The robot's camera mast stands on four posts that come up through a window in a thin aluminium roof, 2.5 mm thick and leaning 9.6 degrees. Around that window we need a collar. It keeps out water that gets past the cover above, and it ties the posts to the roof, so that the shell steadies the mast against about 200 N sideways.

The posts are 40 mm square slotted profile with M6 slot nuts in their outer sides. They stand 300 mm apart across the robot and 140 lengthwise, centre to centre, measured level. Each screw has a 1.6 mm washer between post and collar. Leave at least 4 mm before and behind the posts. The cover's walls stand 194 mm from the middle sideways, and its lid is at least 90 above the roof. Shell and posts are built apart, and may disagree by 3 mm lengthwise. Sixty collars a year.

I split the collar into two identical L-shaped halves. Each has a single bend, and the second is the first turned by half a turn, so the collar closes with two corner welds and one drawing. It is 2.5 mm 5052, like the roof to which it is welded.

Inside it measures 343.2 by 200. Sideways that is the posts' outer faces at 170 plus the washer, so tightening the screws doesn't bend the wall. Lengthwise the upright posts stand at a slant in it, and still keep more than 4 mm of air.

The wall is 40 high. The screws pass 24 above the roof, so water has to rise 20 mm to reach their holes, and 40 to come over the top.

On the leaning roof the posts are 140 / cos 9.6 = 142 apart, so the holes lie 71 each side of the middle. They are slots, 13 by 6.6, which lets an M6 screw move 3 mm each way lengthwise.

The model, in CadQuery:

```python
"""Upstand."""

import math
import cadquery as cq

SKIN_T = 2.5
REAR_TOP, FRONT_TOP = (-168, 1256), (223, 1190)
UPSTAND_H = 40
TIE_UP = 24
PROFILE = 40
MAST_X = (-20, 120)
MAST_Y = 150

TIE_WASHER = 1.6
UPSTAND_HALF = (MAST_Y + PROFILE / 2 + TIE_WASHER, (MAST_X[1] - MAST_X[0] + PROFILE) / 2 + 10)      # inside: round the mast's posts and cables
ROOF_COS = (FRONT_TOP[0] - REAR_TOP[0]) / math.dist(FRONT_TOP, REAR_TOP)


def make_upstand():
    """Half of the collar that is welded round the roof's window. It keeps out what passes the cover above, and through its slots the shell braces the mast.
    Built on the roof's outer face: x across the robot, y up the slope, z square to the roof. The origin is the window's middle, 4 mm up the slope from where the posts' middle line meets the roof"""
    across, along = (half + SKIN_T for half in UPSTAND_HALF)
    inner_corner = (across - SKIN_T, SKIN_T - along, UPSTAND_H / 2)
    ties = [((sum(MAST_X) / 2 - x) / ROOF_COS, 0) for x in MAST_X]

    upstand = (
        cq.Workplane("XY")
        .polyline([
            (SKIN_T - across, -along),
            (across, -along),
            (across, along),
            (across - SKIN_T, along),
            (across - SKIN_T, SKIN_T - along),
            (SKIN_T - across, SKIN_T - along),
        ])
        .close()
        .extrude(UPSTAND_H)
        .edges(cq.selectors.NearestToPointSelector(inner_corner))
        .fillet(SKIN_T)
        .edges("|Z and >X and <Y")
        .fillet(2 * SKIN_T)
    )
    slots = (
        cq.Workplane("YZ", origin=(across, 0, TIE_UP))
        .pushPoints(ties)
        .slot2D(13, 6.6)
        .extrude(-SKIN_T)
    )
    return upstand.cut(slots)


result = make_upstand()
```
